Inside a 150 mm robot joint, a partition is needed above the drive board.

- It keeps loose wires off a spinning encoder disc below it, and steadies the free end of a central cable tube.
- Datum: joint axis.
- Six M3 posts stand at radius 62 mm, at 30°, 90° and so on.
- The cable tube is 19 mm. It turns in a slit plastic clip bearing made for 1.5 mm sheet, with a 20.6 mm neck.
- A sensor head hangs under the partition on two 2 mm pegs, at x = ±2.5, y = 16.4 mm.
- A solenoid, 16 mm in x and 13 mm in y, rises past this level at (0, −35).
- Tall plugs rise past it from x = 44 mm outward, within y = ±24 mm.
- The housing's bore is 142 mm.
- Only light forces act. Need: 80 a year.

This is a flat partition with many openings and hardly any load, so I laser cut it from 5052 sheet. The clip bearing sets the thickness: 1.5 mm.

- **Outline:** a hexagon through the six posts, grown by 4 mm. Its corners reach 66 mm radius, 5 mm inside the bore, and each post has metal all round its 3.4 mm hole.
- **Plug side:** a notch 50 mm wide, from x = 42 mm outward, leaves the plugs free. 4.3 mm of metal remains between it and the nearest post holes.
- **Centre:** a 20.6 mm hole for the bearing's neck.
- **Sensor:** two 2.15 mm holes at the given places. They fix its distance from the axis, so it needs no setting at assembly.
- **Solenoid:** an 18 × 15 mm window gives it 1 mm on every side. It is soldered to the board below and can stand slightly off its place.

CAD program (FreeCAD, mm):

```python
"""Cover plate 32."""

import math

import FreeCAD as App
import Part
from FreeCAD import Vector

CLEARANCE = {3: 3.4}


def polar(r, angle):
    return r * math.cos(math.radians(angle)), r * math.sin(math.radians(angle))


# Solenoid
depth = 13
width = 16

# Shaft
tube = 19
catch_r = 35
magnet_d = tube + 7  # encoder disc and board lift off over it

COVER_T = 1.5
BOSS_D = 8
GUIDE_WALL = 0.8
SENSOR_GAP, SENSOR_PEG, PEG_PLAY, SENSOR_PEGS = 0.4, 2, 0.15, [(3, -2.5), (3, 2.5)]  # read head of the output encoder

SIX = (30, 90, 150, 210, 270, 330)
post_r = 62
posts = [polar(post_r, a) for a in SIX]
catch_angle = 270
catch = polar(catch_r, catch_angle)


def rounded_box(x_size, y_size, r, place, angle=0):
    """A block as thick as the cover, centred on its place, with rounded upright edges."""
    box = Part.makeBox(x_size, y_size, COVER_T, Vector(-x_size / 2, -y_size / 2, 0))
    upright = [e for e in box.Edges if e.BoundBox.ZLength > COVER_T / 2]
    box = box.makeFillet(r, upright)
    return box.rotated(Vector(0, 0, 0), Vector(0, 0, 1), angle).translated(Vector(*place, 0))


def hole(d, place):
    return Part.makeCylinder(d / 2, COVER_T, Vector(*place, 0))


def cover():
    """Guides the cable tube's free end, shields the encoder disc from the wires, and leaves the sockets open; the brake's solenoid stands through it."""
    corners = [Vector(x, y, 0) for x, y in posts]
    outline = Part.Face(Part.makePolygon(corners + corners[:1])).makeOffset2D(BOSS_D / 2)
    plate = outline.extrude(Vector(0, 0, COVER_T))

    cutouts = [rounded_box(40, 50, 4, (post_r, 0))]
    cutouts.append(hole(tube + 2 * GUIDE_WALL, (0, 0)))
    cutouts += [hole(CLEARANCE[3], p) for p in posts]
    # the read head sits on the y axis
    cutouts += [hole(SENSOR_PEG + PEG_PLAY, (-y, magnet_d / 2 + SENSOR_GAP + x)) for x, y in SENSOR_PEGS]
    cutouts.append(rounded_box(depth + 2, width + 2, 1, catch, catch_angle))
    return plate.cut(cutouts).removeSplitter()


result = cover()
Part.show(result)
```
